Between a walking wearer's left hip and the turning hub of an exoskeleton's hip drive, something must keep clothing and skin off the hub and the cable that crosses it. It stays still with the hip arm.

Datum: the hip axis; x up the arm, y forward, z outward from the hub's inner face.

- Hub: 90 diameter, from z 0 outward. A rib 44 wide stands on it to z −8 and points along the leg, which swings from 138° to 252° (from x toward y), plus 2° at each end.
- Arm: underside at z 17, 46 wide, with M3 threads 5.5 mm deep at (79, ±8).
- Cable 5.5 thick: leaves the arm at (64, 0), is clipped on a post near (48, 8), crosses the hub at about z −12 and leaves rearward.
- A foam pad, 80 diameter, is bonded on the wearer's side.
- Nothing but the pad may reach beyond z −20.
- Rain, sweat, the pressure of a hip. 100 a year.

The space is thin: the rib ends at z −8 and the limit is −20. I put a 4 mm floor at −16 to −20, which leaves 8 mm over the rib for the 5.5 mm cable. The floor is a disc of 84 mm, enough for the pad, and runs on as a 46 mm wide box under the arm to cover the cable's exit. Its end toward the wearer's waist is rounded at 20 mm.

A wall all the way round would foul the leg. It is cut away behind, where the cable leaves, and lowered to z −9 in front, where the rib swings past. A 92 mm clearance keeps it 1 mm off the hub's edge.

Two long bosses reach up to the arm. The screw heads sit deep inside them at z 10, so an M3 × 12 is long enough and no head touches the wearer. Printing in PA12 makes cup, box and bosses in one piece, without a mould for 100 a year.

The pressure of a hip sets the floor's thickness. Behind, where the wall is cut away, a bare sheet runs the 37 mm from the box's wall to the hip axis. Taken as a plain cantilever of PA12 (1700 MPa), a 2 mm floor would give 13 mm there under 50 N. Even if the front wall saved half of that, the cable has only 2.5 mm to spare, and the floor would press it onto the turning rib. At 4 mm the floor is eight times as stiff and gives 1.6 mm at the axis by the same sum.

The free edge, 42 mm beyond the axis, would still give 4 mm without the front wall. So the walls are 4 mm thick too, and the first print is to be pressed with 50 N while the leg is swung by hand.

The part in FreeCAD (millimetres):

```python
"""Hip shell left. The black cup between hip drive and wearer. It stands still on the arm, and the loom crosses the joint under it."""

import math

import FreeCAD as App
import Part
from FreeCAD import Vector

DRIVE_D = 84
HIP_D = 90  # the hub
BARREL_U = 17
HIP_SPINE_U = -8
ARM_HALF = 23
SHELL_U, SHELL_END, SHELL_SEAT_U, SHELL_SCREWS = (-20, -16), 85, 10, [(79, -8), (79, 8)]  # the floor's 4 mm, which the walls share, keep a hip from pressing the cable onto the rib
CLEAR = {2: 2.4, 2.5: 2.9, 3: 3.4, 4: 4.5, 5: 5.5, 6: 6.6}  # ISO 273


def disc(d, z0, z1, x=0, y=0):
    return Part.makeCylinder(d / 2, z1 - z0, Vector(x, y, z0))


side = 1

def plan(inset):
    z0 = SHELL_U[0] + inset
    half = ARM_HALF - inset
    arm = Part.makeBox(SHELL_END - inset, 2 * half, BARREL_U - z0, Vector(0, -half, z0))
    return disc(DRIVE_D - 2 * inset, z0, BARREL_U).fuse(arm).removeSplitter()

def profile(inset):
    x1, z0, r = SHELL_END - inset, SHELL_U[0] + inset, 20 - inset
    a = Vector(-DRIVE_D, -DRIVE_D, z0)
    b = Vector(x1 - r, -DRIVE_D, z0)
    c = Vector(x1, -DRIVE_D, z0 + r)
    d = Vector(x1, -DRIVE_D, BARREL_U)
    e = Vector(-DRIVE_D, -DRIVE_D, BARREL_U)
    k = r * math.sqrt(0.5)
    middle = Vector(x1 - r + k, -DRIVE_D, z0 + r - k)
    wire = Part.Wire([
        Part.LineSegment(a, b).toShape(),
        Part.Arc(b, middle, c).toShape(),
        Part.LineSegment(c, d).toShape(),
        Part.LineSegment(d, e).toShape(),
        Part.LineSegment(e, a).toShape(),
    ])
    return Part.Face(wire).extrude(Vector(0, 2 * DRIVE_D, 0))

wall = SHELL_U[1] - SHELL_U[0]
hollow = plan(wall).common(profile(wall))
for x, y in SHELL_SCREWS:
    hollow = hollow.cut(disc(9, SHELL_U[1], BARREL_U, x, y))

shell = plan(0).common(profile(0))
shell = shell.cut(hollow)
shell = shell.cut(disc(HIP_D + 2, -0.8, BARREL_U))

corners = [(0, 0), (37, 0), (37, -side * 50), (-50, -side * 50), (-50, side * 50), (0, 0)]
opening = Part.Face(Part.makePolygon([Vector(x, y, SHELL_U[1]) for x, y in corners]))
shell = shell.cut(opening.extrude(Vector(0, 0, -0.8 - SHELL_U[1])))  # open behind, where the loom leaves
shell = shell.cut(Part.makeBox(46, 100, 1 - HIP_SPINE_U, Vector(-50, -50, HIP_SPINE_U - 1)))  # the hub's spine swings through here

for x, y in SHELL_SCREWS:
    shell = shell.cut(disc(6.2, SHELL_U[0], SHELL_SEAT_U, x, y))
    shell = shell.cut(disc(CLEAR[3], SHELL_SEAT_U, BARREL_U, x, y))

result = shell.removeSplitter()
Part.show(result)
```
